A robot's horizontal arm is a linear module lying on its side, and this carriage runs along it with the vertical axis on its front. Distances count forward from the faces of the two rail blocks, and up or down from the module's middle. The blocks are 34 mm wide with M4 holes at 26 x 26 mm, 62 mm apart on a rail 21 mm below the middle. The module's walls end at 10 mm. A fixed cover, 79 mm wide, begins at 19.5 mm. The vertical axis bolts on at 31 mm, with M5 screws at 112 x 92 mm and two 5 mm dowels, one 40 mm left and 46 mm up, the other 40 mm right and 46 mm down. A belt clamp hangs behind the carriage on two M4 screws, 51 and 11 mm left of centre and 0.2 mm below the middle. An M6 screw, 10 mm left and 24 mm up, trips the home switch. The load is 17 kg, centred 130 mm ahead, and 120 are needed a year.

Here the weight hangs well forward, so the carriage mainly resists tilting: 17 x 9.81 x 0.13 = 22 N m. It is milled from 6061-T6, 124 x 102 mm, in two set-ups.

The fixed cover blocks the direct way forward. A 6 mm web runs behind it, and two wings, 9.5 mm wide, pass above and below it with 2 mm to spare. Their threads are 92 mm apart, so the tilt becomes about 240 N on each wing. At the clamp's screw holes, 46 mm from the upper wing's screws, the web sees about 17 MPa.

A belly 12 mm thick reaches back to the rail blocks, and the M4 heads bear on it in counterbores through the web. The belt clamp's two holes are countersunk in the web, just above the blocks. An M6 thread through the web holds the switch's screw. Dowel holes, reamed for a press fit at opposite corners of the wings, keep the vertical axis square when it is refitted.

The part in build123d (millimetres):

```python
"""X carriage. x runs to the right from its centre, y up from the module's middle and z forward; the rail blocks' faces lie at z = 35."""

import math
from build123d import *

DOWEL_L = 12
DOWEL_TIGHT = 4.97
MOD_FLOOR = 7
WING_OUT, WING_IN, WING_TOP, WING_SCREW, WEB = 51, 41.5, 66, 46, (47, 53)
WING_DOWELS = [(-40, WING_SCREW), (40, -WING_SCREW)]
RAILS = {20: (20, 17.5, 14.6, 5, 9.5, 8.5, 30, 4.6, 44, 77.5, 36, 32), 15: (15, 15, 11, 4, 7.5, 5.3, 28, 4.3, 34, 61.4, 26, 26),
         "15 short": (15, 12.5, 11, 4, 7.5, 5.3, 24, 4.5, 34, 40, 0, 26)}
AXES = {"Y": dict(length=800, rail=20, u=-15.5, start=10, run=780, carriage=160, blocks=(-40, 40), screws=(-65, 65), pose=580),
        "X": dict(length=604, rail=15, u=-21, start=102, run=500, carriage=124, blocks=(-31, 31), screws=(-56, 56), pose=325),
        "Z": dict(length=200, rail="15 short", u=-21, start=4, run=192, carriage=89, blocks=(-24, 24), screws=(-34, 34), pose=50.5)}
BELT_5M = (5, 20, 15, 1.17, 0.57, 2.0)
PULLEY_R = BELT_5M[0] * BELT_5M[1] / (2 * math.pi)
BELT_BACK = PULLEY_R + BELT_5M[3]
X_BELT_U = 20
X_CLAMP_S = -31
X_SENSOR = (515, 24)
X_FLAG_S = -10
PX = (1, 0, 0)
PY = (0, 1, 0)
UP = (0, 0, 1)
DOWN = (0, 0, -1)
CUT, LOW = Mode.SUBTRACT, (Align.CENTER, Align.CENTER, Align.MIN)
CLEAR = {3: 3.4, 4: 4.5, 5: 5.5, 6: 6.6, 8: 9}  # clearance holes
CBORE = {3: 6.5, 4: 8, 5: 9.5, 6: 11, 8: 14.5}  # counterbores for cap screws


def at(point=(0, 0, 0), z=UP, x=None):
    """A place whose own z points along z."""
    return Location(Plane(origin=point, z_dir=z, x_dir=x or (PY if abs(z[0]) > 0.9 else PX)))


def grid(a, b, x=0, y=0):
    return [(x + i * a / 2, y + k * b / 2) for i in (-1, 1) for k in (-1, 1)]


def level(points, z):
    return [(x, y, z) for x, y in points]


def block(x0, x1, y0, y1, z0, z1, mode=Mode.ADD):
    with Locations(((x0 + x1) / 2, (y0 + y1) / 2, (z0 + z1) / 2)):
        Box(abs(x1 - x0), abs(y1 - y0), abs(z1 - z0), mode=mode)


def rods(d, points, way, length, mode=Mode.ADD):
    with Locations(*[at(p, way) for p in points]):
        Cylinder(d / 2, length, align=LOW, mode=mode)


def holes(d, points, way, depth, bore=None, sink=None):
    """Holes from points along way; bore is a counterbore's diameter and depth, sink a 90 degree countersink's diameter."""
    rods(d, points, way, depth, CUT)
    if bore:
        rods(bore[0], points, way, bore[1], CUT)
    if sink:
        mouth = bore[0] if bore else d
        with Locations(*[at(p, way) for p in points]):
            Cone(sink / 2, mouth / 2, (sink - mouth) / 2, align=LOW, mode=CUT)


def block_holes(size):
    return sorted(set(grid(*RAILS[size][10:])))


def block_screws(axis):
    a = AXES[axis]
    return [(s + x, a["u"] + y) for s in a["blocks"] for x, y in block_holes(a["rail"])]


def wing_screws(axis):
    return [(s, u) for s in AXES[axis]["screws"] for u in (-WING_SCREW, WING_SCREW)]


def block_top(axis):
    return MOD_FLOOR + RAILS[AXES[axis]["rail"]][6]


def carriage(axis):
    """A web under the cover, a belly on the ball blocks and two wings that stand out through the slots."""
    a, rail = AXES[axis], RAILS[AXES[axis]["rail"]]
    half, screw = a["carriage"] / 2, rail[3]
    block(-half, half, -WING_OUT, WING_OUT, WEB[0], WING_TOP)
    block(-half, half, -WING_IN, WING_IN, WEB[1], WING_TOP, CUT)
    block(-half, half, a["u"] - rail[8] / 2, a["u"] + rail[8] / 2, block_top(axis), WEB[0])
    holes(CLEAR[screw], level(block_screws(axis), WEB[1]), DOWN, WEB[1], bore=(CBORE[screw] - 0.5, 5 if screw == 5 else 6))
    holes(5, level(wing_screws(axis), WING_TOP), DOWN, 15)


X_CLAMP_U = (-3.4, X_BELT_U - BELT_BACK)
X_CLAMP_SCREWS = [(X_CLAMP_S + s, round(sum(X_CLAMP_U) / 2, 1)) for s in (-20, 20)]

with BuildPart() as slide:
    carriage("X")
    holes(CLEAR[4], level(X_CLAMP_SCREWS, WEB[1]), DOWN, WEB[1] - WEB[0], sink=9)
    holes(6, [(X_FLAG_S, X_SENSOR[1], WEB[1])], DOWN, WEB[1] - WEB[0])
    holes(DOWEL_TIGHT, level(WING_DOWELS, WING_TOP), DOWN, DOWEL_L / 2 + 2)

result = slide.part
```
